A track's front idler turns on an axle 120 mm long, with M12 threads in its ends, held between two of these arms on a sliding yoke. From the axle's centre, the yoke's cross plate lies from 161 to 173 mm behind, reaches from 11 below to 88 above, and is 120 mm wide; its rear face slides toward the frame, so nothing may stick out behind it. Each arm takes up to 9 kN rearward when the track's spring is on its stop, and 5 kN upward when the machine rocks forward, in mud and stones; with four in a loader, 240 are needed a year.

Each arm is a short bracket loaded in its own plane, so a flat plate does it: 8 mm S355, laser cut and welded to the side edge of the cross plate.

It starts 169 behind the axle. It laps the cross plate's edge by 8 of its 12 mm, and leaves 4 at the rear for the weld bead, so nothing passes the rear face.

At the plate's front face the arm is about 99 high. The upward load gives 5 kN × 161 mm / (8 × 99² / 6 mm³) = 62 MPa. The rearward load adds less than 40 even if all of it summed, well under the yield of 355.

Toward the axle the load's lever shrinks, so the outline tapers to an eye of 32 mm radius round a 13.5 hole for the M12 screw. The 8 mm thickness leaves most of a normal screw's length in the axle's thread.

CAD program (build123d, mm):

```python
"""Yoke arm.

X runs forward from the drive sprocket's axis, Y up from the ground, and Z from the middle of the arm's thickness; the axle's centre is at FRONT_IDLER.
"""

from math import asin, atan2, cos, degrees, dist, radians, sin, tan
from build123d import *

FRONT_IDLER = (993, 176)
CLEAR = {4: 4.5, 6: 6.6, 8: 9, 10: 11, 12: 13.5, 16: 17.5}  # ISO 273, medium
CHEEK_T = 8
CHEEK_TOP = 265
TOP_PLATE_X = (170, 795)
GUIDE_X = (565, TOP_PLATE_X[1])
SLACKENING = 25
YOKE_BOTTOM = 165
YOKE_X = GUIDE_X[1] + SLACKENING


def heading(a, b):
    return degrees(atan2(b[1] - a[1], b[0] - a[0]))


def step(point, length, angle):
    return point[0] + length * cos(radians(angle)), point[1] + length * sin(radians(angle))


def swing(a, b, c):
    """How far the way a, b, c turns left at b."""
    return (heading(b, c) - heading(a, b) + 180) % 360 - 180


def outline(*corners):
    """A face through corners (x, y) or (x, y, radius)."""
    runs = []
    for a, b, c in zip(corners[-1:] + corners, corners, corners[1:] + corners[:1]):
        radius, turn = b[2] if len(b) > 2 else 0, swing(a, b, c)
        back = radius * tan(radians(abs(turn)) / 2)
        middle = step(b, radius / cos(radians(turn) / 2) - radius, heading(a, b) + turn / 2 + (90 if turn > 0 else -90))
        runs.append((step(b, -back, heading(a, b)), middle, step(b, back, heading(b, c))))
    edges = []
    for (start, middle, end), after in zip(runs, runs[1:] + runs[:1]):
        edges += [Edge.make_three_point_arc(start, middle, end)] if dist(start, end) > 1e-6 else []
        edges += [Edge.make_line(end, after[0])] if dist(end, after[0]) > 1e-6 else []
    face = Face(Wire(edges))
    return face if face.normal_at().Z > 0 else -face


def eye(before, centre, radius, after):
    """The corner of an anticlockwise outline that wraps a pin at that radius."""
    way_in = heading(before, centre) - degrees(asin(radius / dist(before[:2], centre)))
    way_out = heading(centre, after) + degrees(asin(radius / dist(centre, after[:2])))
    turn = (way_out - way_in) % 360
    return *step(centre, radius / cos(radians(turn / 2)), way_in + turn / 2 - 90), radius


def holes(points, d):
    with Locations(*points):
        Circle(d / 2, mode=Mode.SUBTRACT)


low, high = (YOKE_X + 4, YOKE_BOTTOM), (YOKE_X + 4, CHEEK_TOP - 1)
with BuildPart() as arm:
    with BuildSketch():
        add(outline((*low, 6), eye(low, FRONT_IDLER, 32, (YOKE_X + 50, high[1])), (YOKE_X + 50, high[1], 20), (*high, 6)))
        holes([FRONT_IDLER], CLEAR[12])
    extrude(amount=CHEEK_T / 2, both=True)

result = arm.part
```
